Design the top skin of a lab pump's keypad. Users press it with wet gloves and wipe it with water or 70% ethanol, and drips must not get beneath it.

It lies in a recess 201 x 57 mm, 0.5 mm deep, with 1.5 mm corners. Round the recess runs a ledge 3 mm wide for glue; inside that, flush with the ledge, is a spacer sheet with a 10 mm hole over each switch. The switch tips stand 0.3 mm above the spacer and close after another 0.2 mm.

Switch centres from the recess's middle:
- y = -18: x = -87, -66, -45, -24, and 14.5 to 89.5 by 15
- y = -2: x = 14.5 to 89.5 by 15
- y = 3: x = -55, -24
- y = 17.5: x = -87, -55, -24

The user should find each key by touch. Yearly need: 500.

One unbroken film keeps drips out better than separate keys, each with its own gap. Polyester 0.254 mm thick bends under a finger and stands the wiping. It is formed over a tool with all the keys on it, then trimmed.

At 200 x 56 mm it has 0.5 mm of play on each side in the recess and laps the ledge by 2.5 mm for the glue. Its corners are rounded to a 1 mm radius, which gives them the same 0.5 mm of play. Square ones would clear the recess's rounded corners by only 0.09 mm, so a film laid slightly off centre would ride up there and let drips beneath. Its flat top lies about 0.25 mm below the recess's edge, which protects the film's edge from being lifted.

Each key is a shallow dome, 0.6 mm high underneath. It leaves 0.3 mm before the switch tip, and the switch closes after 0.5 mm. So the dome flattens but never turns inside out. At 11.5 mm across, its rim lands on the spacer 0.75 mm outside the 10 mm hole. The closest neighbours, 14.5 mm apart, keep 3 mm of flat film between them. The film is equally thick over dome and flat.

CAD program (CadQuery, mm):

```python
"""Keypad overlay."""

import cadquery as cq

KEYPAD_L = 200
KEYPAD_W = 56
KEYPAD_R = 1  # keeps the play of 0.5 round the recess's 1.5 corners
OVERLAY_T = 0.254
DOME_D, DOME_H = 11.5, 0.6  # a key's stroke of 0.5 flattens its dome, and never turns it over
KEYS = ([(-87 + 21 * i, -18) for i in range(4)] + [(-87, 17.5)] + [(x, y) for x in (-55, -24) for y in (3, 17.5)]
        + [(14.5 + 15 * i, y) for i in range(6) for y in (-18, -2)])


def key_domes(lift):
    """The keypad's face, so far over the overlay's underside, as a solid."""
    r = (DOME_D ** 2 / 4 + DOME_H ** 2) / (2 * DOME_H)
    above = (
        cq.Workplane("XY", origin=(0, 0, lift))
        .box(2 * DOME_D, 2 * DOME_D, 5, centered=(True, True, False))
    )
    dome = (
        cq.Workplane("XY", origin=(0, 0, DOME_H - r))
        .sphere(r + lift)
        .intersect(above)
        .val()
    )
    domes = cq.Workplane("XY").pushPoints(KEYS).eachpoint(lambda loc: dome.moved(loc))
    return (
        cq.Workplane("XY", origin=(0, 0, -5))
        .box(KEYPAD_L, KEYPAD_W, lift + 5, centered=(True, True, False))
        .edges("|Z")
        .fillet(KEYPAD_R)
        .union(domes)
    )


overlay = key_domes(OVERLAY_T).cut(key_domes(0))

result = overlay
```
